- Leads a robot's motor cables up through the middle of its greased base gear and keeps the grease off them.
- Datum: top of the fixed base deck; heights upward.
- Deck: hole 42 mm, from −1.5 to −20, where its underside lies. The tube stands still in it and must not creep upward.
- Reducer bore: 46 mm, from 0 to 58, also still.
- Gear bore: 43 mm, from 59 to 112.5, turning at up to 811 rpm.
- Shaft seal for 42 mm: its lip runs at 115 to 116.5, turning ±155° at up to 156 °/s.
- The turning column closes the room above 121.
- Cable bundle: 18 mm across, twisting inside.
- 400 a year.

The tube is a seal seat and a cable guide in one, so I turn it from C45. The lip slides at only 2.72 rad/s × 21 mm = 57 mm/s, which needs no hardening.

It goes in from below. A 48 mm flange, 3 mm thick, meets the deck's underside and stops it from moving up. Above it a 42.08 mm seat presses into the 42 mm hole. The rest is 41.9 mm, so it passes the hole freely and clears the turning gear by 0.55 mm all round.

The 36 mm bore is twice the bundle's width and leaves a wall of 2.95 mm. The top ends at 120.5, 0.5 mm under the column's parts and 4 mm past the lip. Its edges have 0.8 mm chamfers, outside for the lip and inside for the cables.

The model, in build123d:

```python
"""Cable tube. Heights count from the sole of the base; the brief's datum, the deck's top, lies at 133."""

import math
from collections import namedtuple
from build123d import *

PX, NX, PY, NY, PZ, NZ = (Vector(v) for v in ((1, 0, 0), (-1, 0, 0), (0, 1, 0), (0, -1, 0), (0, 0, 1), (0, 0, -1)))
CUT = Mode.SUBTRACT
LEAD_IN = 0.5
PITCH = {3: 0.5, 4: 0.7, 5: 0.8, 6: 1, 8: 1.25, 10: 1.5, 12: 1.75, 16: 2, 25: 1.5, 32: 1.5}
DECK_UNDER = 113
DECK_TOP = 133
TUBE_D, TUBE_BORE = 42, 36
GEAR_ROOF = 239


def tand(a):
    return math.tan(math.radians(a))


def plane(point, way):
    """The plane at point that faces way; its x is up, or +X if it faces up or down."""
    return Plane(origin=point, x_dir=PX if abs(way.Z) > 0.9 else PZ, z_dir=way)


def outline(corners):
    """A sketch through corners (u, v) or (u, v, radius)."""
    clockwise = sum(a[0] * b[1] - a[1] * b[0] for a, b in zip(corners, [*corners[1:], corners[0]])) < 0
    with BuildSketch() as sketch:
        with BuildLine():
            Polyline([c[:2] for c in corners[::-1 if clockwise else 1]], close=True)
        make_face()
        for corner in corners:
            if len(corner) > 2:
                fillet(sketch.vertices().sort_by_distance(corner[:2])[0], corner[2])
    return sketch.sketch


def oblong(u0, u1, v0, v1, r=None):
    return outline([(u, v, r) if r else (u, v) for u, v in ((u0, v0), (u1, v0), (u1, v1), (u0, v1))])


def turn(section, on=Plane.XY, mode=Mode.ADD):
    """Revolves the half section (radius, height[, fillet]) about the plane's normal."""
    revolve(on.location * (Plane.XZ * outline(section)), Axis(on.origin, on.z_dir), mode=mode)


def pad(sketch, on, length, draft=0, edge=0, mode=Mode.ADD):
    """Extrudes a sketch from a plane, with draft and a rounded far edge."""
    with BuildPart() as block:
        extrude(sketch, abs(length), dir=PZ, taper=draft)
        if edge:
            fillet(block.faces().sort_by(Axis.Z)[-1].edges(), edge)
    add(on.location * (block.part if length > 0 else block.part.mirror(Plane.XY)), mode=mode)


def rod(d, start, end, on=Plane.XY, mode=Mode.ADD):
    add(Solid.make_cylinder(d / 2, end - start, on.offset(start)), mode=mode)


def tube(bore, d, start, end, on=Plane.XY, mode=Mode.ADD):
    turn([(bore / 2, start), (d / 2, start), (d / 2, end), (bore / 2, end)], on, mode)


Facing = namedtuple("Facing", "way at d inner over", defaults=(0, 6))
Bore = namedtuple("Bore", "way at d depth rough lead over", defaults=(0, 0, 0))
Holes = namedtuple("Holes", "way points d depth kind sink sink_d over", defaults=("drill", 0, 0, 0))
BackFace = namedtuple("BackFace", "way at d depth through")
SideFace = namedtuple("SideFace", "way at out long depth over", defaults=(6,))


def core_d(h):
    """The drill that goes before a tap or a reamer."""
    if h.kind == "ream":
        return round(h.d, 1) - (0.2 if h.d < 13 else 0.25)
    return h.d - (PITCH[h.d] if h.kind == "tap" else 0)


def hole_section(h):
    """Half section of a drilled, reamed, tapped or flat-bottomed hole with its counterbore and the drill's point."""
    r = core_d(h) / 2
    end = h.depth + (3 * PITCH[h.d] if h.kind == "tap" else 1.5 if h.kind == "ream" else 0)
    mouth = [(h.sink_d / 2, h.over), (h.sink_d / 2, -h.sink), (h.d / 2, -h.sink)] if h.sink_d else [(h.d / 2, h.over)]
    step = [(h.d / 2, -h.depth), (r, -h.depth)] if end > h.depth else []
    return [(0, h.over), *mouth, *step, (r, -end), (0, -end - r * tand(31 if h.kind == "jig" else 20) * (r < 12.5 and h.kind != "flat"))]


def cutter(section, on):
    wire = Wire.make_polygon([(r, 0, z) for r, z in section])
    return on.location * Solid.revolve(Face(wire), 360, Axis.Z)


def machine(*features):
    """Cuts machined features from the part that is being built."""
    for f in features:
        if isinstance(f, Holes):
            add([cutter(hole_section(f), plane(p, f.way)) for p in f.points], mode=CUT)
        elif isinstance(f, Facing):
            tube(f.inner, f.d, 0, f.over, plane(f.at, f.way), CUT)
        elif isinstance(f, BackFace):
            rod(f.d, -f.depth, 0, plane(f.at, f.way), CUT)
        elif isinstance(f, SideFace):
            pad(oblong(0, f.over, -f.long / 2, f.long / 2), Plane(origin=f.at, x_dir=f.out, z_dir=f.way), -f.depth, mode=CUT)
        elif isinstance(f, Bore):
            r = f.d / 2
            mouth = [(r + f.lead, f.over + 0.1), (r + f.lead, 0), (r, -f.lead)] if f.lead else [(r, f.over + 0.1)]
            add(cutter([(0, f.over + 0.1), *mouth, (r, -f.depth), (0, -f.depth)], plane(f.at, f.way)), mode=CUT)
        else:
            on = Plane(origin=f.at, x_dir=f.along, z_dir=f.way).offset(-f.depth)
            pad(oblong(-f.long / 2, f.long / 2, -f.wide / 2, f.wide / 2, f.r), on, f.depth + f.over, mode=CUT)


Turned = namedtuple("Turned", "outside bore edge", defaults=((), LEAD_IN))


def contour(steps, edge, inside=False):
    """(radius, z) along the steps, with the ends and all outer corners chamfered, and a cone that leads onto each press seat."""
    raw = []
    for d, start, end in steps:
        for point in zip((v / 2 for v in (d if isinstance(d, tuple) else (d, d))), (start, end)):
            if not raw or point != raw[-1]:
                raw.append(point)
    side, points = -1 if inside else 1, []
    for before, (r, z), after in zip([(raw[0][0] - 9 * side, raw[0][1]), *raw], raw, [*raw[1:], (raw[-1][0] - 9 * side, raw[-1][1])]):
        if r and before[1] == z and (r - before[0]) * side > 1.5 * edge:
            points += [(r - side * edge, z), (r, z + edge)]
        elif r and after[1] == z and (r - after[0]) * side > 1.5 * edge:
            points += [(r, z - edge), (r - side * edge, z)]
        elif not inside and any(p[1] == z and 0 < p[0] - r < edge for p in (before, after)):
            points.append((r, z + (1 if before[1] == z else -1)))
        else:
            points.append((r, z))
    return points


def lathe(shape):
    outside = contour(shape.outside, shape.edge)
    inside = contour(shape.bore, shape.edge, True) if shape.bore else [(0, outside[0][1]), (0, outside[-1][1])]
    turn([*outside, *inside[::-1]])


def turned_piece(shape, *cuts):
    with BuildPart() as piece:
        lathe(shape)
        machine(*cuts)
    return piece.part


TUBE_TOP = GEAR_ROOF + 14.5
CABLE_TUBE = Turned([(48, DECK_UNDER - 3, DECK_UNDER), (TUBE_D + 0.08, DECK_UNDER, DECK_TOP), (TUBE_D - 0.1, DECK_TOP, TUBE_TOP)], [(TUBE_BORE, DECK_UNDER - 3, TUBE_TOP)], 0.8)

result = turned_piece(CABLE_TUBE)
```
